Job: take 15 W from a chip and pass it to two heat pipes. 20,000 a year.

Datum is the middle of the chip, at the top of the thermal pad that lies on it. The pad is 24 x 24 and needs an even pressure.
- Pipes: copper, 6 mm round, soldered in. They run along y at x = ±5.5 with their middles 6 above the datum, and leave to the rear.
- Four shoulder screws, 5 mm in diameter, stand at x and y = ±28. Under each head a spring 7.3 across pushes down with about 11 N; its lower end sits 6 above the datum.
- The part must slide freely on the screws and tilt a little with the chip.
- Parts on the circuit board around the chip need air and room, so cover no more than the job needs. Stay within 80 x 80.

Heat has to spread from a 24 mm pad into two pipes 11 mm apart, so I want a soft, pure aluminium: 1050, which conducts better than the harder alloys. Aluminium doesn't take ordinary solder, so the plate is nickel plated.

The pipes' middles lie 6 up. A plate 6 thick therefore holds each in an open half-round groove, milled straight through. Grooves are 6.35 across for a film of solder, and 2.8 of metal stays beneath them.

The body is 42 square. Four arms reach out to the screws, so the board between them stays open. Each arm is 10 wide, enough for the spring's 7.3. With 11 N at a lever of 22.6 to the pad's corner, an arm sees 249 / 60 = 4 MPa, so the plate stays flat. Holes of 5.6 leave 0.3 round the shoulders for sliding and tilt.

The outline is blanked, with 15 mm radii where the arms meet the body.

The part in OpenSCAD (millimetres):

```openscad
// Cold plate.

$fn = 96;

PLATE = 42;
PLATE_T = 6;
ARM = 28;
ARM_R = 5;
PLATE_HOLE = 5.6;
CORNER_R = 15;
PIPE_X = 5.5;
GROOVE_D = 6.35;
eps = 0.01;

module arm(turn) {
    rotate(turn)
        hull()
            for (x = [-1, 1] * ARM * sqrt(2))
                translate([x, 0]) circle(r = ARM_R);
}

module outline() {
    // inner corners between the arms and the sides of the plate
    offset(r = -CORNER_R) offset(delta = CORNER_R)
        union() {
            square(PLATE, center = true);
            for (turn = [45, -45]) arm(turn);
        }
}

module plate() {
    linear_extrude(PLATE_T)
        difference() {
            outline();
            for (x = [-ARM, ARM], y = [-ARM, ARM])
                translate([x, y]) circle(d = PLATE_HOLE);
        }
}

module grooves() {
    for (x = [-PIPE_X, PIPE_X])
        translate([x, 0, PLATE_T])
            rotate([90, 0, 0])
                cylinder(d = GROOVE_D, h = 2 * ARM, center = true);
}

difference() {
    plate();
    grooves();
}
```
